This hub joins the drum of a scooter clutch to the gearbox shaft and passes on 13 N m at up to 9,000 rpm. Heights are from the drum's mouth.

The shaft's 16-tooth spline takes a hub of 10.6 mm minor and 12.2 mm major diameter. The hub's inner end stands at 17.7 on a ball bearing's inner ring, 15.8 mm outside, and must not touch the outer ring. The shaft, spline first, comes through that ring's 12 mm bore. The shaft nut presses on its outer end.

Between the two, the hub passes through the end of a tube that turns at another speed: 21.5 mm bore, reaching up to 27.7. It then fits the drum's 22.1 mm hole. The drum is 2.3 mm thick there, with its outer face at 31.5, and vents begin at radius 17.5. The hub is entered from outside and must stay fixed to that face. Plan for 100,000 a year.

The spline wants a strong steel that still welds, so I take 16MnCr5, cold-forged, turned and then broached right through. The teeth engage over about 10.5 mm. The shaft's teeth must pass the bearing's 12 mm bore, so they bear on at most 0.7 mm of the hub's 0.8 mm of height. At a mean radius of 5.65 mm, 13 N m gives 13,000 / (16 x 5.65 x 0.7 x 10.5) = about 20 MPa on the flanks.

The outside steps down towards the bearing. A 22 mm spigot centres the hub in the drum, a 19 mm neck clears the turning tube by 1.25 mm, and the nose tapers to 15.8 mm to match the inner ring. A cone at the nose leads the shaft into the spline.

The head is 29 mm across and 1.2 mm thick. It rests on the drum's outer face and leaves 3 mm before the vents for a ring weld. A raised bead follows the weld. The outer end has a 15.5 mm recess, 3.5 mm deep, inside a 19 mm boss.

The part in CadQuery (millimetres):

```python
"""Bell hub."""

from math import cos, radians, sin
import cadquery as cq

CHAMFER = 0.5
BALL_W = 6
BALL_Z = 50.5
SHOE_Z = 39
LINING_FOOT = 1
BELL_T = 2.3
BELL_H = 26.5
BELL_RISE = 5
BELL_COVER = 1.2
HUB_HEAD_D, HUB_HEAD_T, HUB_BEAD_W, HUB_VALLEY, HUB_BOSS_D, HUB_MOUTH_D, HUB_MOUTH_L = 29, 1.2, 3, 0.5, 19, 15.5, 3.5
SPLINES, SPLINE_MINOR, SPLINE_MAJOR = 16, 10.6, 12.2  # the gearbox shaft's 16-tooth spline
HUB_D, HUB_NECK_D, HUB_NOSE_D = 22, 19, 15.8
HUB_SEAT = BELL_H + BELL_RISE
HUB_TOP, HUB_FOOT = HUB_SEAT + HUB_HEAD_T, BALL_Z + BALL_W - (SHOE_Z + LINING_FOOT - BELL_COVER)


def polar(r, angle):
    return r * cos(radians(angle)), r * sin(radians(angle))


def turned(*points):
    """A solid of revolution about z, from (radius, z) corners."""
    return cq.Workplane("XZ").polyline(points).close().revolve(360, (0, 0, 0), (0, 1, 0))


def spline():
    step = 360 / SPLINES
    flanks = ((SPLINE_MINOR, -0.36), (SPLINE_MAJOR, -0.16), (SPLINE_MAJOR, 0.16), (SPLINE_MINOR, 0.36))
    return [polar(d / 2, (i + part) * step) for i in range(SPLINES) for d, part in flanks]


def hub_outline():
    """From the boss, over the bead that the ring weld follows, down to the nose."""
    rim, low, under = HUB_HEAD_D / 2, HUB_TOP - HUB_VALLEY, HUB_SEAT - BELL_T
    return [(HUB_BOSS_D / 2, low), (rim - HUB_BEAD_W, low), (rim - HUB_BEAD_W + 1, HUB_TOP), (rim - 1, HUB_TOP), (rim, low), (rim, HUB_SEAT),
            (HUB_D / 2, HUB_SEAT), (HUB_D / 2, under), (HUB_NECK_D / 2, under - 1), (HUB_NECK_D / 2, HUB_FOOT + 2), (HUB_NOSE_D / 2, HUB_FOOT)]


c, floor, lead = CHAMFER, HUB_TOP - HUB_MOUTH_L, (SPLINE_MAJOR + CHAMFER) / 2
body = turned((0, floor), (HUB_MOUTH_D / 2, floor), (HUB_MOUTH_D / 2, HUB_TOP - c), (HUB_MOUTH_D / 2 + c, HUB_TOP), (HUB_BOSS_D / 2, HUB_TOP),
              *hub_outline(), (lead, HUB_FOOT), (0, HUB_FOOT + lead))
bore = cq.Workplane("XY").polyline(spline()).close().extrude(HUB_TOP)

result = body.cut(bore)
```
